I need the cross wall that stiffens a warehouse robot's floor plate behind its front casters. One per robot, 300 a year, indoors and dry.

Heights are from the floor, sideways distances from the robot's middle, right and left as seen from its nose. The floor plate is 12 mm steel with its top at 40. Lengthwise steel walls, 10 thick and 79 high at the top, butt against yours on both sides: from behind at 52 to 62 and 272 to 282, from ahead at 225 to 235. At each end a bumper rim's inner face stands 418 out, between heights 34 and 59. A cover's underside lies at 80.

Two looms cross it: one 7 mm thick, 150 to the right with its centre at 64, and one 11 mm thick, 150 to the left at 66. A single front caster, 334 out, can push up with 2,300 N.

Everything here is flat and meets steel, so this is one laser-cut piece of 10 mm S235, welded in and powder coated with the frame. It runs the full 836 mm between the rims and stands 39 high, which leaves 1 mm under the cover.

The caster acts 104 mm outside the nearest wall ahead, at 230, so the moment is 2,300 x 0.104 = 239 N m. The rib's full section alone has 10 x 39²/6 = 2,535 mm³ and would see 94 MPa.

The looms need ways through. I open them from the top edge, so that finished looms can be laid in: 40 wide, down to a height of 58, with 10 mm corner radii. Only 18 mm of rib remains below, but it acts with the floor plate. With a 100 mm strip of that plate the section has about 2,470 mm³, or 97 MPa, well under the yield of 235.

The part in build123d (millimetres):

```python
"""Front rib, drawn lying flat: x runs across the robot from its middle, y is the height from the floor, z the thickness."""

from build123d import *

HALF_W = 440
BUMPER_T = 14
RIM_T = 8
BASE_Z = 28
BASE_T = 12
FLOOR = BASE_Z + BASE_T
WEB_T = 10
SKIN = 3
PIT_Z = 83
LOW_TOP = PIT_Z - SKIN - 1
SIDES = (1, -1)
CUT = Mode.SUBTRACT


def about_v(half):
    """Half an outline and its mirror image in the second axis."""
    return [*half, *((-p[0], *p[1:]) for p in reversed(half))]


def outline(corners, plane=Plane.XY):
    """A closed sketch through (u, v) corners; a third number rounds that corner."""
    with BuildSketch(plane) as sketch:
        with BuildLine():
            Polyline(*(c[:2] for c in corners), close=True)
        make_face()
        for u, v, r in (c for c in corners if len(c) > 2):
            fillet(sketch.vertices().sort_by_distance((u, v, 0))[0], r)
    return sketch.sketch


def plate(corners, thickness, plane=Plane.XY, mode=Mode.ADD):
    extrude(outline(corners, plane), thickness, dir=plane.z_dir, mode=mode)


def oblong(u0, u1, v0, v1, r=0):
    return [(u, v, r) if r else (u, v) for u, v in ((u0, v0), (u1, v0), (u1, v1), (u0, v1))]


with BuildPart() as part:
    plate(about_v([(HALF_W - BUMPER_T - RIM_T, FLOOR), (HALF_W - BUMPER_T - RIM_T, LOW_TOP, 6)]), WEB_T)
    for s in SIDES:  # cable ways
        plate(oblong(s * 130, s * 170, 58, 150, 10), WEB_T, mode=CUT)

result = part.part
```
